- Job: ties a robot arm's base to a concrete floor.
- Datum: the arm's upright axis, x forward.
- The base stands on top. Its foot covers x to ±231 and y to ±225 mm, and a cable box with its connectors runs back to x = -410, 256 mm wide.
- Four M20 x 55 screws come down at x = ±200, y = ±160. The foot and washer take 33 mm of their length.
- Four M16 floor anchors hold the plate, 24 mm across flats. Their places are free, but a socket must reach them.
- Load: 7.8 kN m of tilting, in any direction.
- Floor space: 900 x 750 mm.
- Dusty hall. 800 a year.

The plate has to turn four base screws into four anchors set wider apart. It is laser-cut from S235, then drilled and tapped in a jig.

Thickness is 25 mm because 22 mm of each M20 screw is left for thread, a little more than its diameter. Tilting sideways pulls 7.8 / (2 × 0.32) = 12 kN on a screw, and tilting along a diagonal up to 16 kN.

The anchors stand at x = 246 and -420, y = ±257, outside the foot's corners, so a socket fits. Their wider spacing, 666 x 514 mm, brings these pulls down to 7.6 and 9.6 kN. The outline, 767 x 624 mm, reaches further back than forward so that it also lies under the cable box and its connectors. The top rim is broken by 0.4 mm, since hands and cables meet it.

The model, in build123d:

```python
"""Floor plate."""

import math
from collections import namedtuple
from build123d import *

PLATE_T = 25
CENTRE = (0, 0)
PITCH = {3: 0.5, 4: 0.7, 5: 0.8, 6: 1, 8: 1.25, 10: 1.5, 12: 1.75, 16: 2, 20: 2.5}
CLEAR = {3: 3.4, 4: 4.5, 5: 5.5, 6: 6.6, 8: 9, 10: 11, 12: 13.5, 16: 17.5, 20: 22}
Holes = namedtuple("Holes", "way level spots d depth kind through sink spot pitch", defaults=("drill", True, None, None, None))
Seat = namedtuple("Seat", "way level centre d height inner lead", defaults=(0, 0))
Groove = namedtuple("Groove", "way level bore centre", defaults=(CENTRE,))
CORD, GROOVE, GROOVE_W = 2, 1.6, 3
Recess = namedtuple("Recess", "way level centre d width")


def point(way, level, at=CENTRE):
    u, v = at
    return Vector({"X": (level, u, v), "Y": (u, level, v), "Z": (u, v, level)}[way[-1]])


def sign(way):
    return -1 if way[0] == "-" else 1


def toward(way):
    return point(way, sign(way))


def face_at(way, level, at=CENTRE, turn=0):
    """The place of a part whose own z points that way."""
    return Plane(point(way, level, at), x_dir=point(way, 0, polar(1, turn)), z_dir=toward(way)).location


def polar(r, angle, centre=CENTRE):
    return (centre[0] + r * math.cos(math.radians(angle)), centre[1] + r * math.sin(math.radians(angle)))


def circle_of(d, count, start=0, centre=CENTRE):
    return [polar(d / 2, start + k * 360 / count, centre) for k in range(count)]


def corners_of(width, height, centre=CENTRE):
    return [(centre[0] + a * width / 2, centre[1] + b * height / 2) for a, b in ((1, 1), (-1, 1), (-1, -1), (1, -1))]


def oblong(u0, u1, v0, v1, r=0):
    return [(u0, v0, r), (u1, v0, r), (u1, v1, r), (u0, v1, r)]


def both_sides(half):
    return [*half, *((p[0], -p[1], *p[2:]) for p in half[::-1])]


def outline(corners, way="Z", level=0):
    """A flat face through corners (u, v) or (u, v, radius)."""
    at = [point(way, level, c[:2]) for c in corners]
    stops = []
    for k, c in enumerate(corners):
        a, b = (at[k - 1] - at[k]).normalized(), (at[(k + 1) % len(at)] - at[k]).normalized()
        r, half = c[2] if len(c) > 2 else 0, math.radians(a.get_angle(b)) / 2
        stops.append([at[k] + a * (r / math.tan(half)), at[k] + (a + b).normalized() * (r / math.sin(half) - r), at[k] + b * (r / math.tan(half))] if r else [at[k]])
    edges = []
    for here, there in zip(stops, stops[1:] + stops[:1]):
        if len(here) == 3:
            edges.append(Edge.make_three_point_arc(*here))
        if (here[-1] - there[0]).length > 1e-6:
            edges.append(Edge.make_line(here[-1], there[0]))
    return Face(Wire(edges))


def inset(corners, by):
    """The same outline, drawn in all round."""
    at = [Vector(*c[:2]) for c in corners]
    hand = math.copysign(1, sum(a.cross(b).Z for a, b in zip(at, at[1:] + at[:1])))
    out = []
    for k, c in enumerate(corners):
        a, b = (at[k] - at[k - 1]).normalized(), (at[(k + 1) % len(at)] - at[k]).normalized()
        p = at[k] + Vector(-a.Y - b.Y, a.X + b.X) * (hand * by / (1 + a.dot(b)))
        out.append((p.X, p.Y, max(c[2] - by * hand * math.copysign(1, a.cross(b).Z), 0.5) if len(c) > 2 and c[2] else 0))
    return out


def slab(corners, way, start, end, draft=0, edge=0):
    """An outline drawn out from one level to another, narrowing by its draft, with the far edge rounded."""
    with BuildPart() as p:
        if draft:
            loft([outline(corners, way, start), outline(inset(corners, abs(end - start) * math.tan(math.radians(draft))), way, end)], ruled=True)
        else:
            extrude(outline(corners, way, start), abs(end - start), dir=point(way, end - start).normalized())
        if edge:
            fillet(p.edges().group_by(Axis((0, 0, 0), point(way, end - start)))[-1], edge)
    return p.part


def turned(profile, way="Z", centre=CENTRE):
    """A profile of (radius, level) or (radius, level, corner radius), turned about an axis."""
    across = {"X": "Z", "Y": "Z", "Z": "Y"}[way[-1]]
    corners = [((h, centre[0] + r) if way[-1] == "X" else (centre[0] + r, h)) + tuple(rest) for r, h, *rest in profile]
    with BuildPart() as p:
        revolve(outline(corners, across, centre[1]), Axis(point(way, 0, centre), point(way, 1)))
    return p.part


def rod(d, way, start, end, centre=CENTRE, bore=0):
    return turned([(bore / 2, start), (d / 2, start), (d / 2, end), (bore / 2, end)], way, centre)


def tapped(way, level, spots, d, depth, through=False, **more):
    return Holes(way, level, spots, d, depth, "tap", through, **more)


def clear_for(way, level, spots, screw, depth, **more):
    return Holes(way, level, spots, CLEAR[screw], depth, **more)


def tap_drill(h):
    return round(h.d - (h.pitch or PITCH[h.d]) + 0.01, 1)


def drilled_depth(h):
    """How deep the drill's full diameter goes."""
    return h.depth + (0 if h.through or h.kind == "drill" else 3 * (h.pitch or PITCH[h.d]) if h.kind == "tap" else 2)


def cutters(features):
    """What holes, seats and grooves take away."""
    out = []
    for f in features:
        if isinstance(f, Groove):
            out.append(rod(f.bore + CORD + GROOVE_W, f.way, f.level, f.level - sign(f.way) * GROOVE, f.centre, f.bore + CORD - GROOVE_W))
            continue
        if isinstance(f, Recess):
            out.append(rod(f.d, f.way, f.level, f.level + sign(f.way) * f.width, f.centre))
            continue
        if isinstance(f, Seat):
            r = f.d / 2
            mouth = [(r, f.height - f.lead), (r + f.lead, f.height)] if f.lead else [(r, f.height)]
            out.append(turned([(0, 0), (r, 0), *mouth, (0, f.height)]).moved(face_at(f.way, f.level, f.centre)))
            continue
        r, top = f.d / 2, f.spot[1] if f.spot else 0
        profile = [(0, top)] + ([(f.spot[0] / 2, top), (f.spot[0] / 2, 0)] if f.spot else [])
        profile += [(f.sink[0] / 2, 0), (f.sink[0] / 2, -f.sink[1]), (r, -f.sink[1])] if f.sink else [(r, 0)]
        profile.append((r, -f.depth))
        core = {"drill": r, "tap": f.kind == "tap" and tap_drill(f) / 2, "ream": r - (0.1 if f.d <= 13 else 0.25)}[f.kind]
        if not f.through and f.kind != "drill":
            profile += [(core, -f.depth), (core, -drilled_depth(f))]
        profile.append((0, -drilled_depth(f) - (0 if f.through else core / math.tan(math.radians(59)))))
        one = turned(profile)
        out += [one.moved(face_at(f.way, f.level, s)) for s in f.spots]
    return out


def cut(*solids):
    add(list(solids), mode=Mode.SUBTRACT)


def machine(*features):
    for f in features:
        cut(*cutters([f]))


W_MODULE = 1.5
T_TEETH = 30
T_STEP = W_MODULE * T_TEETH
EDGE_BREAK = 0.4  # off the cut edges that a hand meets
ZERO_PITCH = 16
FOOT_BOLTS = corners_of(400, 320)
BACK_MID = 112
GRIP_SUNK = 5
BACK_SCREWS = [*corners_of(218, 186, (0, BACK_MID)), (109, BACK_MID), (-109, BACK_MID)]
Flat = namedtuple("Flat", "way level corners height")  # a flat that is milled within an outline, for height above its level
LEVER_T = 15
LEVER_HALF = 18
LEVER_L = 110
LEVER_PIN = 16
SIDE_SCREWS = [(88, 254), (92, 150)]
NOSE_AT, NOSE_PITCH, NOSE_D = (2, 0), (54, 48), 52
CASE_FLOOR = 57
CASE_TOP = 84
SIDE_OUTLINE = both_sides([(122, 44, 8), (41, 51, 60), (-39, 43, 8)])
SIDE_COVER_SCREWS = [(x, side * z) for x, z in ((-31, 35), (41, 42), (109, 37)) for side in (1, -1)]
GEAR_POCKET = Flat("+Y", CASE_FLOOR, oblong(-29, 2 * T_STEP + 28, -29, 29, 28), CASE_TOP - CASE_FLOOR)
Plate = namedtuple("Plate", "t corners holes windows", defaults=((),))
ANCHORS = [(x, y) for x in (246, -420) for y in (257, -257)]
PANEL_T, GASKET_T, GRIP_T = 5, 0.5, 12
INLETS, INLET_SCREWS = [(-16, 0), (-70, 0)], corners_of(32, 130)  # heavy-duty connectors, size 24 B
BOARD_AT = (59, 44)
BOARD_SCREWS = corners_of(56, 36)
BATTERY_AT, BATTERY_SCREWS, AIR_AT, EARTH_AT = (59, -8), [(-32, 0), (32, 0)], (36, -64), (76, -64)
HATCH_SCREWS, UNION_HOLE = corners_of(70, 112, (59, 20)), 16.5
SLEEVE_D, TRUNK_D, SLEEVE_Z = 42, 31, 22  # the harness with thirteen leads and with nine, and its middle above the feet of a saddle or guard
GRIP_OUTSIDE = [(0.5, -GRIP_SUNK - 1.5, 0), (34, -GRIP_SUNK - 1.5, 0), (34, 2 * SLEEVE_Z + 1.5, 3)]
SIDE_AIR = (-27, 132)


def about(centres, spots):
    return [(c[0] + u, c[1] + v) for c in centres for u, v in spots]


def mirrored(half):
    return [(-u, v, r) for u, v, r in half[::-1]]


def grip_for(d):
    """Slit rubber, drawn free: its saddle squeezes it 3 mm onto a bundle of this diameter"""
    inside = [(d / 2, SLEEVE_Z + d / 2, d / 2), (d / 2, SLEEVE_Z - d / 2, d / 2 - 1), (0.5, SLEEVE_Z - d / 2, 0)]
    return Plate(GRIP_T, [*GRIP_OUTSIDE, *mirrored(GRIP_OUTSIDE), *mirrored(inside), *inside], [])


NOSE_OUTLINE, SIDE_COVER_OUTLINE = oblong(-33, 33, -31, 31, 7), inset(SIDE_OUTLINE, 0.5)
PLATES = {
    "Floor plate": Plate(PLATE_T, oblong(-470, 297, -312, 312, 4), [clear_for("+Z", PLATE_T, ANCHORS, 16, PLATE_T), tapped("+Z", PLATE_T, FOOT_BOLTS, 20, PLATE_T, True)]),
    "Connector plate": Plate(PANEL_T, oblong(-118, 118, -102, 102, 8), [
        clear_for("+Z", PANEL_T, [(u, v - BACK_MID) for u, v in BACK_SCREWS], 6, PANEL_T), tapped("+Z", PANEL_T, about(INLETS, INLET_SCREWS) + HATCH_SCREWS, 4, PANEL_T, True),
        clear_for("+Z", PANEL_T, [EARTH_AT], 6, PANEL_T), Holes("+Z", PANEL_T, [AIR_AT], UNION_HOLE, PANEL_T)], [*(oblong(u - 17.5, u + 17.5, -56, 56, 2) for u, _ in INLETS), oblong(20, 98, -27, 68, 2)]),
    "Battery hatch": Plate(PANEL_T, oblong(16, 102, -44, 84, 4), [  # it comes out with pack and board while the harness stays
        clear_for("+Z", PANEL_T, HATCH_SCREWS, 4, PANEL_T), clear_for("+Z", PANEL_T, about([BOARD_AT], BOARD_SCREWS), 3, PANEL_T), tapped("+Z", PANEL_T, about([BATTERY_AT], BATTERY_SCREWS), 4, PANEL_T, True)]),
    "Side cover": Plate(5, SIDE_COVER_OUTLINE, [clear_for("+Z", 5, SIDE_COVER_SCREWS, 5, 5), tapped("+Z", 5, [(99, 39), (-21, -37)], 4, 5, True)]),
    "Side gasket": Plate(GASKET_T, SIDE_COVER_OUTLINE, [clear_for("+Z", GASKET_T, SIDE_COVER_SCREWS, 5, GASKET_T)], [GEAR_POCKET.corners]),
    "Nose cover": Plate(2, NOSE_OUTLINE, [clear_for("+Z", 2, corners_of(*NOSE_PITCH), 4, 2)]),
    "Nose gasket": Plate(GASKET_T, NOSE_OUTLINE, [clear_for("+Z", GASKET_T, corners_of(*NOSE_PITCH), 4, GASKET_T), Holes("+Z", GASKET_T, [(-NOSE_AT[0], 0)], NOSE_D, GASKET_T)]),
    "Cable grip": grip_for(SLEEVE_D), "Trunk grip": grip_for(TRUNK_D),
    "Stop lever": Plate(LEVER_T, both_sides([(LEVER_L, LEVER_HALF, 6), (50, LEVER_HALF, 0), (-17, LEVER_HALF - 2, 15)]), [Holes("+Z", LEVER_T, [CENTRE], LEVER_PIN + 0.5, LEVER_T)]),
    "Side plate": Plate(PANEL_T, [(102, 270, 6), (-116, 235, 8), (-92, 108, 8), (104, 132, 6)],
                        [clear_for("+Z", PANEL_T, SIDE_SCREWS, 6, PANEL_T), Holes("+Z", PANEL_T, [(-67, 220)], 28, PANEL_T), Holes("+Z", PANEL_T, [SIDE_AIR], UNION_HOLE, PANEL_T)]),
    "Torch cap plate": Plate(3, oblong(-34, 34, -28, 28, 2), [clear_for("+Z", 3, corners_of(44, 43), 5, 3)]),
    "Zero plate": Plate(2, [(-6, -14, 2), (28, -14, 0), (28, -2, 0), (25, 0, 0), (28, 2, 0), (28, 14, 0), (-6, 14, 2)], [clear_for("+Z", 2, circle_of(ZERO_PITCH, 2, 90), 4, 2)])}


def plate(name):
    s = PLATES[name]
    with BuildPart() as p:
        extrude(outline(s.corners), s.t, dir=(0, 0, 1))
        for window in s.windows:
            cut(slab(window, "Z", 0, s.t))
        machine(*s.holes)
    return p.part


with BuildPart() as p:
    add(plate("Floor plate"))
    chamfer(p.faces().sort_by(Axis.Z)[-1].outer_wire().edges(), EDGE_BREAK)

result = p.part
```
